A gearmotor sits above the lid of a capping head and turns the vertical screw that raises the head. Four posts hold its mounting plate. Please design the post.

Measured from the screw's axis, the posts stand at x −135 and 105, y −75 and 75. The lid is 20 mm thick and has an M8 thread right through at each place. The plate is 10 mm thick, has 9 mm holes, and its underside must be 80 mm above the lid, parallel to it. A junction box leaves 20 mm of room round the axis of one post.

The gearmotor weighs 9 kg and twists the plate with up to 50 Nm. The screw's thrust goes straight into the lid and doesn't reach the posts. The place is wet at times. Each machine takes four, so 48 a year.

The posts see twist and little weight. The nearer pair stands 129 mm from the axis, so each post takes about 50 / (4 × 0.129) = 97 N sideways.

I make the post a plain tube, with one long M8 screw through plate, post and lid. The screw keeps the tube in compression, and the tube needs no threads of its own. An M8 × 110 passes 10 mm of plate and 80 mm of post, and fills the lid's 20 mm of thread.

The tube is 22 mm outside and 10 inside, which clears the screw and the junction box. Held at both ends, it bends with 97 × 40 = 3.9 Nm, or 4 MPa.

Stainless 304 needs no paint, which would creep under the clamped faces. The ends are turned square. All four posts must have the same length, or the plate tilts the gearmotor on the screw.

CAD program (OpenSCAD, mm):

```openscad
// Lift post.

$fn = 96;

LID_Z = 1930;
LID = 20;
LIFT_PLATE_Z = 2030;

eps = 0.01;

length = LIFT_PLATE_Z - LID_Z - LID;

difference() {
    cylinder(d = 22, h = length);
    translate([0, 0, -eps])
        cylinder(d = 10, h = length + 2 * eps);
}
```
